- Carries the ratings of an air cylinder: type, bore, stroke, pressure range and highest temperature, in five short lines or fewer.
- It goes on the anodised, flat side of the cylinder's barrel. Measured from the joint at the barrel's front end, the flat runs from 0.4 to 76.5 mm; it is 47 mm high as far as 61.7 mm, then narrows.
- A guard stands 4 mm off that face and must not be touched. Fitters read the text with the guard removed.
- Wood dust, condensation, traces of grease, wiping with a cloth; -10 to 80 °C.
- It must not lift at its edges.
- 300 are needed a year.

Five short lines need width more than height, so the label is 57 x 17.5 mm. Set 1.5 mm behind the joint, it ends at 58.5 mm and lies wholly on the flat, with no edge bent over a corner where it could start to peel.

The material is self-adhesive PET film, 0.1 mm thick, which withstands moisture, grease and 80 °C and takes almost nothing from the 4 mm to the guard. It is cut from sheet. The corners have a 1 mm radius, because a sharp corner is the first place that a cloth catches. The piece is blank film; the text is printed on it separately.

The model, in CadQuery:

```python
"""Label. The origin is the middle of its adhesive side, 30 mm behind the joint; x runs away from the joint, z away from the barrel."""

import cadquery as cq

LABEL_L = 57
LABEL_H = 17.5
LABEL_R = 1
LABEL_T = 0.1

result = (
    cq.Workplane("XY")
    .rect(LABEL_L, LABEL_H)
    .extrude(LABEL_T)
    .edges("|Z")
    .fillet(LABEL_R)
)
```
